A syringe head hangs over a wafer stage from a bridge plate on two arms. Design the arm on the side away from the operator. Datum: bench level, x from the base's middle toward the light tower.

- Foot: a notch in the base, x 215 to 275, z 51 to 62, 8 mm deep. M4 threads in its wall at x = 220.5 and 269.5, z = 56.5.
- Tower: panels 6 mm thick close it front and back, outer faces at x = 215 and 275, z 62 to 307. Their M3 screws sit at z = 82, 184.5 and 287, 4.5 mm inside the arm's outer face.
- Bridge: meets the arm at x = 111.5, z 463.5 to 531. M3 screws, as far in, at z = 497.25 ± 22.5, a 3 mm dowel between them.
- An M4 earth screw inside, x = 235, z = 200.

The platen sweeps 226 mm to each side, up to x = 147.5, below z = 272. The head and its slides weigh 1.1 kg, taken at x = 44.5. 200 a year.

The platen sweeps too wide for legs beside it, so the arm forms the tower's side and leans over the wafer at 52.5° to the horizontal. Its column starts at x = 215, 67 mm clear of the platen.

It is one flat outline, cut from 8 mm aluminium 6061-T6 plate by laser and milled on its edges. The edges carry the M3 threads for panels and bridge; at 4.5 mm from the outer face, 8 mm leaves 2 mm of wall beside them.

The foot keeps the full 60 mm of the notch. Above it the column narrows to 48 mm, so that both panels lie flush, then widens again 0.3 mm over their tops. The slanted part is 62 mm wide, with bends rounded to 40 and 60 mm.

Half of that weight, 5.4 N at 200 mm, bends the column with 1.1 N m, which is under 1 MPa. The dowel's seat sets the bridge's height. The earth thread is blind.

The part in build123d (millimetres):

```python
"""Far arm. Its origin is the middle of the foot's lower edge, on the outer face: x = 245, z = 51 from the datum. y points away from the operator."""

import math
from types import SimpleNamespace as Sizes
from build123d import *

END_X, END_L = 245, 60  # middle and length of the tower
PLATE_T = 11
FOOT_H = 40
BASE_Z = FOOT_H + PLATE_T
SIDE_T = 8  # 2 of wall beside the threads in the plates' edges
EDGE_IN = 4.5  # these screws, from the outer face: their countersinks keep 1.1 from the panels' edges
ROOT_X = 24.5  # screws into the base
EDGE_TAP = 7.5
BRIDGE_TAP = 8.5
EDGE_GAP = 0.3
TOWER_Z, TOWER_PANEL_T = 307, 6
TOWER_EDGE_Z = (82, 184.5, 287)
ARM_TOP_Z, ARM_TIP_H, ARM_SLANT = 531, 67.5, 52.5
ARM_KNEE_X, ARM_THROAT_X, ARM_UPPER_R, ARM_LOWER_R = 173, 146.5, 40, 60
BRIDGE_X, BRIDGE_T, BRIDGE_SCREW_Z = 106.5, 5, 22.5
BRIDGE_Z = ARM_TOP_Z - ARM_TIP_H / 2
BRIDGE_PIN = Sizes(length=8, proud=2.5, room=0.5)  # a dowel in each arm's milled tip locates the bridge
PRESS = 0.02
LEAD_IN = 0.3
PIN_D = 3
WALL_BOND = Sizes(x=235, y=-45, z=200, screw=6, tap=5.3, core=6.4)  # blind earth thread inside the arm, placed by x and z
PITCH = {2: 0.4, 2.5: 0.45, 3: 0.5, 4: 0.7, 5: 0.8, 6: 1, 8: 1.25}
CLEAR = {2: 2.4, 2.5: 2.9, 3: 3.4, 4: 4.5, 5: 5.5, 8: 9}
SUNK_HEAD = 2.24  # ISO 10642, times the thread
UP = (0, 0, 1)
LEFT = (-1, 0, 0)
FAR = (0, 1, 0)
NEAR = (0, -1, 0)
BOTH = (-1, 1)
UNDER = (Align.CENTER, Align.CENTER, Align.MAX)


def at(point, out=UP, x_dir=None):
    return Plane(origin=point, x_dir=x_dir, z_dir=out).location


def drill(places, out, d, depth):
    with Locations(*[at(p, out) for p in places]):
        Cylinder(d / 2, depth, align=UNDER, mode=Mode.SUBTRACT)


def tap(places, out, m, depth):
    """Blind threads; the core hole goes two pitches deeper."""
    drill(places, out, m, depth)
    drill(places, out, m - PITCH[m], depth + 2 * PITCH[m])


def earth_thread(place, out):
    """It ends short of the wall's outer face."""
    drill([place], out, 4, WALL_BOND.tap)
    drill([place], out, 4 - PITCH[4], WALL_BOND.core)


def lead_in(places, out, d):
    with Locations(*[at(p, out) for p in places]):
        Cone(d / 2 - LEAD_IN, d / 2 + LEAD_IN, 2 * LEAD_IN, align=UNDER, mode=Mode.SUBTRACT)


def seat(places, out, d, depth):
    """H7 holes with a lead-in."""
    drill(places, out, d, depth)
    lead_in(places, out, d)


def countersink(places, out, m, depth):
    drill(places, out, CLEAR[m], depth)
    with Locations(*[at(p, out) for p in places]):
        Cone(m / 2, SUNK_HEAD * m / 2, (SUNK_HEAD - 1) * m / 2, align=UNDER, mode=Mode.SUBTRACT)


def make_near_arm():
    slope = math.tan(math.radians(ARM_SLANT))
    tip_x, throat_z, half, inner = BRIDGE_X + BRIDGE_T - END_X, ARM_TOP_Z - ARM_TIP_H, END_L / 2, END_L / 2 - TOWER_PANEL_T
    upper = [(ARM_KNEE_X - END_X, ARM_TOP_Z - BASE_Z), (ARM_THROAT_X - END_X, throat_z - BASE_Z)]
    lower = [(x, z - (x - knee) * slope) for x, (knee, z) in zip((half, -half), upper)]
    rebate = [(half, 0), (half, PLATE_T), (inner, PLATE_T), (inner, TOWER_Z - BASE_Z + EDGE_GAP), (half, TOWER_Z - BASE_Z + EDGE_GAP)]
    with BuildPart() as arm:
        with BuildSketch(Plane.XZ) as sketch:
            Polygon(*rebate, lower[0], upper[0], (tip_x, upper[0][1]), (tip_x, upper[1][1]), upper[1], lower[1], *[(-x, z) for x, z in rebate[::-1]], align=None)
            for corners, r in ((upper, ARM_UPPER_R), (lower, ARM_LOWER_R)):
                fillet([v for v in sketch.vertices() if any(math.dist((v.X, v.Y), c) < 0.01 for c in corners)], r)
        extrude(amount=-SIDE_T)
        countersink([(i * ROOT_X, 0, PLATE_T / 2) for i in BOTH], NEAR, 4, SIDE_T)
        for i in BOTH:
            tap([(i * inner, EDGE_IN, z - BASE_Z) for z in TOWER_EDGE_Z], (i, 0, 0), 3, EDGE_TAP)
        tap([(tip_x, EDGE_IN, BRIDGE_Z + k * BRIDGE_SCREW_Z - BASE_Z) for k in BOTH], LEFT, 3, BRIDGE_TAP)
        seat([(tip_x, EDGE_IN, BRIDGE_Z - BASE_Z)], LEFT, PIN_D - PRESS, BRIDGE_PIN.length - BRIDGE_PIN.proud)
        earth_thread((WALL_BOND.x - END_X, SIDE_T, WALL_BOND.z - BASE_Z), FAR)
    return arm.part


with BuildPart() as arm:
    add(make_near_arm())
    mirror(about=Plane.XZ, mode=Mode.REPLACE)

result = arm.part
```
